- Steers a drone in cruise from a notch in its lower fin. It swings 25° each way.
- Datum: the hinge line, measured up from the rudder's foot.
- Notch: from 1.8 mm below the foot to 193.8 mm up. Its front edge is 3.5 mm ahead of the hinge line, with 2.5 mm corner radii. The fin is hollow ahead of that edge.
- The fin is 12 to 13 mm thick at the hinge line and tapers to an edge 38 to 39 mm aft.
- Below: a fixed 3 mm pin on the hinge line, reaching 8 mm up.
- Above: a 5 mm drive shaft on the hinge line, which may enter up to 40 mm.
- Side load about 3 N at 25 m/s.
- Warm exhaust nearby. It sits at the tail, so every gram hurts the balance.
- Yearly need: 60.

The loads are tiny, so heat and mass decide. I print it in ASA, which stands the warmth near an exhaust, and paint it.

It is 192 mm long, leaving 1.8 mm at each end of the notch. Its flanks continue the fin's own section. The nose is a 5 mm radius about the hinge line, so its gap to the fin stays the same as it swings. Over the last 4 mm at each end the nose is eased to 4 mm, to clear the notch's rounded corners.

A tapered cell runs from end to end, from 6 to 28 mm behind the hinge line. It takes out mass and leaves 3.4 mm between itself and the shaft's bore.

The rudder turns on the fixed pin, in a 3.3 mm bore. The drive shaft is bonded in a 5.2 mm bore, 41 mm deep. Printed upright, both bores lie along the build direction and stay round.

The model, in CadQuery:

```python
"""Rudder. In the frame of its hinge line."""

import cadquery as cq

SIDES = (1, -1)
SHELL_WALL = 1.2
LOWER_FIN_ROWS = [(-1650, -6, -1776, -6, 8), (-1562, 52, -1756, 52, 8.5), (-1472, 104, -1738, 104, 9.5), (-1358, 153, -1721, 153, 10.5),
                  (-1228, 192, -1708, 192, 11.5), (-1150, 211, -1701, 211, 12), (-1085, 234, -1693, 234, 12), (-1040, 266, -1682, 266, 12)]
RUDDER_FOOT, RUDDER_RAKE, RUDDER_SPAN = (-1720, 36), 18.7, 192  # lower end of the hinge line, its lean, its length
RUDDER_NOSE = 5
RUDDER_CELL = ((-6, 4.2), (-28, 1.7))  # runs through it from end to end: x, half width
STOCK_D = 5
STOCK_DEPTH = 40
PIVOT_D = 3
PIVOT_REACH = 8


def steps(start, end, count):
    return [start + (end - start) * k / (count - 1) for k in range(count)]


def between(rows, at):
    """The row at that station, on smooth curves through the given rows."""
    rows = sorted(rows)
    k = max(0, min(len(rows) - 2, sum(r[0] <= at for r in rows) - 1))

    def slope(i, n):
        a, b, c = rows[max(i - 1, 0)], rows[i], rows[min(i + 1, len(rows) - 1)]
        if a is b or b is c:
            return (c[n] - a[n]) / (c[0] - a[0])
        return ((b[n] - a[n]) / (b[0] - a[0]) * (c[0] - b[0]) + (c[n] - b[n]) / (c[0] - b[0]) * (b[0] - a[0])) / (c[0] - a[0])

    h = rows[k + 1][0] - rows[k][0]
    t = (at - rows[k][0]) / h
    return [(1 + 2 * t) * (1 - t) ** 2 * rows[k][n] + t * (1 - t) ** 2 * h * slope(k, n)
            + t * t * (3 - 2 * t) * rows[k + 1][n] + t * t * (t - 1) * h * slope(k + 1, n) for n in range(1, len(rows[0]))]


def fin_section(k):
    """Through row k: an aerofoil whose edges are rounded to the skin's thickness."""
    rows = [(n, *row) for n, row in enumerate(LOWER_FIN_ROWS)]
    row, next_row = between(rows, k), between(rows, k + 0.01)
    lead, trail = (cq.Vector(row[n], 0, row[n + 1]) for n in (0, 2))
    next_lead, next_trail = (cq.Vector(next_row[n], 0, next_row[n + 1]) for n in (0, 2))
    aft, depth = (trail - lead).normalized(), row[4] - SHELL_WALL
    nose, tail = (edge + aft * (way * SHELL_WALL / aft.cross((after - edge).normalized()).Length)
                  for edge, after, way in ((lead, next_lead, 1), (trail, next_trail, -0.7)))
    wedge = 30 / ((trail - lead).Length + 60)
    shape = [(0, 0), (0.06, 0.8), (0.35, 1.4), (1 - wedge, 1), (1, 0)]
    edges = []
    for side in SIDES:
        out = cq.Vector(0, side, 0)
        flank = [nose + (tail - nose) * u + out * (SHELL_WALL + depth * v) for u, v in shape]
        arcs = [[lead, lead + out * (0.8 * SHELL_WALL), flank[0]], flank, [flank[-1], trail + out * (0.8 * SHELL_WALL), trail]]
        edges += [cq.Edge.makeBezier(arc[::side]) for arc in arcs[::side]]
    return cq.Wire.assembleEdges(edges)


def fin_body():
    """The lower fin."""
    last = len(LOWER_FIN_ROWS) - 1
    return cq.Solid.makeLoft([fin_section(k) for k in steps(0, last, 3 * last + 1)])


def rudder_frame():
    """At the lower end of the hinge line, with z along it."""
    return cq.Location(cq.Vector(RUDDER_FOOT[0], 0, RUDDER_FOOT[1]), cq.Vector(0, 1, 0), RUDDER_RAKE)


rudder = (
    cq.Workplane(obj=fin_body().moved(rudder_frame().inverse))
    .intersect(cq.Workplane("XY", origin=(-39, 0, 0)).box(39, 100, RUDDER_SPAN, centered=(False, True, False)))
    .union(cq.Workplane("XY").circle(RUDDER_NOSE).extrude(RUDDER_SPAN))
)

for z in (0, RUDDER_SPAN - 4):  # eased for the corners of the notch
    corner = (
        cq.Workplane("XY", origin=(0.5, 0, z))
        .box(9.5, 4 * RUDDER_NOSE, 4, centered=(False, True, False))
        .cut(cq.Workplane("XY", origin=(0, 0, z)).circle(RUDDER_NOSE - 1).extrude(4))
    )
    rudder = rudder.cut(corner)

cell = (
    cq.Workplane("XY")
    .polyline([*RUDDER_CELL, *((x, -y) for x, y in RUDDER_CELL[::-1])])
    .close()
    .extrude(RUDDER_SPAN)
)
pivot_hole = cq.Workplane("XY").circle((PIVOT_D + 0.3) / 2).extrude(PIVOT_REACH + 0.2)  # its floor rests on the pivot's end
stock_hole = cq.Workplane("XY", origin=(0, 0, RUDDER_SPAN)).circle((STOCK_D + 0.2) / 2).extrude(-(STOCK_DEPTH + 1))

result = rudder.cut(cell).cut(pivot_hole).cut(stock_hole)
```
